Two upright steel cheeks, 464 mm apart inside, carry the front axle of a site vehicle, and this piece joins them at their front edges, which are straight from 160 to 400 mm above the ground. A shift cylinder pushes one cheek sideways with up to 26.4 kN, and the piece helps to keep the pair square. The gearbox comes within 23 mm of the front edges from behind, and a skid plate is screwed on in front by two M8 screws, 190 mm above the ground and 30 and 190 mm to the right of the middle; yearly need is 60.

With only 23 mm between gearbox and front edge, a tube or a folded channel is out, so the tie is a flat plate. I take 8 mm S355, which leaves 15 mm to the gearbox when it lies flush with the cheeks' edges.

It is 464 long, to fit between the cheeks, and 240 high, the whole of their straight edge. The height gives each weld a long line and makes the frame stiff against racking. Strength hardly matters: even if the plate took the full 26.4 kN, its section of 8 × 240 would see 14 MPa.

The skid's two holes are tapped M8 in the plate, so the skid can be changed from the front with nobody reaching behind. Laser cutting makes the outline and the tapping holes in one go.

CAD program (FreeCAD, mm):

```python
"""Carrier tie, drawn lying flat: x runs from the vehicle's middle to its left, y up from the ground, z forward."""

import FreeCAD as App
import Part
from FreeCAD import Vector

CHEEK_IN = 232
CARRIER_Z = (160, 430)
TIE_T = 8
SKID_Y = -110
SKID_SCREWS = [(SKID_Y + y, 190) for y in (-80, 80)]


def holes(d, *places):
    return [Part.makeCylinder(d / 2, TIE_T + 2, Vector(x, y, -1)) for x, y in places]


tie = Part.makeBox(2 * CHEEK_IN, CARRIER_Z[1] - 30 - CARRIER_Z[0], TIE_T, Vector(-CHEEK_IN, CARRIER_Z[0], 0))
tie = tie.cut(holes(8, *SKID_SCREWS))

result = tie
Part.show(result)
```
